The far end of a lead screw runs in an angular-contact bearing of 5 × 16 × 5 mm, and this part holds it, closes the bay behind it and stops a sliding carriage. Take the screw's axis and the bay's end face as datum, outward positive. The bearing lies from 0 to 5 mm; only its outer ring, 8.6 mm inside, may be touched. The bay's opening is 20 × 21.3 mm, centred 1.9 mm up. Around it the body has a milled pocket with 3.25 mm corner radii and these corners: ±10.8 mm at −9.25, ±15 at −6.25, ±15 at +6.75 and ±8.5 at +13.25. Two M2.5 threads lie at ±12.5 mm, level with the axis. The body ends at 5.9 mm, and a cover leaves room to 7.2 mm. A motor stall pushes the part outward with 590 N. Yearly need: 600, indoors and greased.

The bearing must line up with its partner at the other end of the screw, and the pocket is the only accurate feature around. So the outline locates the part: it follows the pocket with 0.03 mm of room all round. Outline and bearing seat are milled in one set-up, in 6061.

The plate is 3.1 mm thick, which keeps the heads of its two M2.5 screws below the body's face. At a stall each screw holds 295 N, 3.5 mm from the boss. Over 20 mm of plate that bends it at 295 × 3.5 / 32, about 32 MPa.

A boss of 18 mm rises to 6.8 mm, inside the cover's room. It holds the seat, 15.99 mm across and 5 mm deep, for a light press. Behind the seat a 13 mm recess, 0.6 mm deep, leaves a ledge for the outer ring and keeps the inner ring and the screw's end free. The last 1.2 mm stays closed.

The part in build123d (millimetres):

```python
"""Bearing holder. Carries the far bearing and closes the carriage's bay; its outline locates it.

z is outward from the bay's end face. y is up from the base of the body, so the screw's axis lies at y = SCREW_Z = 50.25.
"""

from build123d import *

LEAD_IN = 0.3
POCKET_R = 3.25
HOLDER_POCKET = [(10.8, 41), (15, 44), (15, 57), (8.5, 63.5)]
FAST_MODULE = 0.5
SLOW_MODULE = 0.6
PINION_TEETH, IDLER_TEETH, IDLER_PINION_TEETH, WHEEL_TEETH = 17, 36, 16, 34
MOTOR_Z = 22
IDLER_Z = MOTOR_Z + FAST_MODULE * (PINION_TEETH + IDLER_TEETH) / 2
SCREW_Z = IDLER_Z + SLOW_MODULE * (IDLER_PINION_TEETH + WHEEL_TEETH) / 2
SMALL_CLEAR_D = 2.7
BEARING_W = 5
BEARING_LIP_D = 13
BEARING_SEAT_D = 15.99
HOLDER_T = 3.1
HOLDER_GAP = 0.03
HOLDER_BOSS_D = 18
HOLDER_H = 6.8
HOLDER_RELIEF = 0.6
HOLDER_SCREWS = [(-12.5, SCREW_Z), (12.5, SCREW_Z)]
UP = (Align.CENTER, Align.CENTER, Align.MIN)


def turned(*corners):
    """The half section of a round piece, from (diameter, z) corners."""
    with BuildSketch(Plane.XZ) as section:
        with BuildLine():
            Polyline(*[(d / 2, z) for d, z in corners], close=True)
        make_face()
    return section.sketch


def bore(d, depth, lead_in=LEAD_IN):
    """A flat-bottomed seat with its lead-in, downward from the origin."""
    with BuildPart() as seat:
        revolve(turned((0, 0), (d + 2 * lead_in, 0), (d, -lead_in), (d, -depth), (0, -depth)), Axis.Z)
    return seat.part


def rounded(corners, inset=0):
    with BuildSketch() as outline:
        Polygon(*corners, align=None)
        fillet(outline.vertices(), POCKET_R)
        if inset:
            offset(amount=-inset)
    return outline.sketch


def pocket_outline(half, inset=0):
    return rounded([*half, *[(-x, y) for x, y in reversed(half)]], inset)


with BuildPart() as holder:
    extrude(pocket_outline(HOLDER_POCKET, HOLDER_GAP), HOLDER_T)
    chamfer(holder.edges().group_by(Axis.Z)[0], LEAD_IN)
    with Locations((0, SCREW_Z)):
        Cylinder(HOLDER_BOSS_D / 2, HOLDER_H, align=UP)
        add(bore(BEARING_SEAT_D, BEARING_W), rotation=(180, 0, 0), mode=Mode.SUBTRACT)
        Cylinder(BEARING_LIP_D / 2, BEARING_W + HOLDER_RELIEF, align=UP, mode=Mode.SUBTRACT)
    with Locations(*HOLDER_SCREWS):
        Hole(SMALL_CLEAR_D / 2)

result = holder.part
```
